This diaphragm is both the moving closure of a small gas valve and the wall that keeps hydrogen away from the drive above it.

Heights are from the ledge on which its rim is clamped:
- The rim lies in a pocket of 19 mm bore, on a nickel ring 14 mm outside and 13.2 mm bore. A clamp ring of 12.4 mm bore presses from above.
- Below is a chamber 13 mm in diameter. In its centre stands a seat, 4.8 mm outside and 4 mm bore, 0.07 to 0.09 mm below the ledge.
- A presser 6 mm in diameter, its edge rounded to 0.4 mm radius so that its flat face is 5.2 mm across, pushes it onto the seat, then rises 0.05 mm. Nothing pulls the diaphragm up, yet it must follow.
- Of the 160 N closing force, bending should use no more than about 40 N.
- 10 bar from below; 5 to 50 °C. 4,000 a year.

A flat disc is enough. The seat lies about 0.08 mm below the ledge and the presser rises only 0.05 mm, so the disc is still sprung down by at least 0.02 mm when fully open. It therefore follows the presser without being attached to it.

It is laser-cut from hard cold-rolled C-22 foil, which stays elastic and resists corrosion, and then electropolished. The thickness is 0.15 mm. Bending force grows with the cube of thickness: I estimate 30 N here, to be tested, and 0.2 mm foil would need 2.4 times as much, about 71 N.

The diameter of 18.8 mm leaves 0.2 mm of play in the pocket and covers the whole nickel ring. The disc is shown pressed onto the seat, flat over the presser's 6 mm and sloping up to the chamber's edge.

The model, in CadQuery:

```python
"""Diaphragm. A flat disc, drawn as the presser holds it on the seat."""

import cadquery as cq

CHAMBER_D = 13
SEAT_DROP = 0.08  # the flat diaphragm is sprung down this far, and so follows the presser up
DIAPHRAGM_D = 18.8
DIAPHRAGM_T = 0.15
PRESSER_D = 6

under = [(0, -SEAT_DROP), (PRESSER_D / 2, -SEAT_DROP), (CHAMBER_D / 2, 0), (DIAPHRAGM_D / 2, 0)]
diaphragm = (
    cq.Workplane("XZ")
    .polyline(under + [(r, z + DIAPHRAGM_T) for r, z in reversed(under)])
    .close()
    .revolve(360, (0, 0, 0), (0, 1, 0))
)

result = diaphragm
```
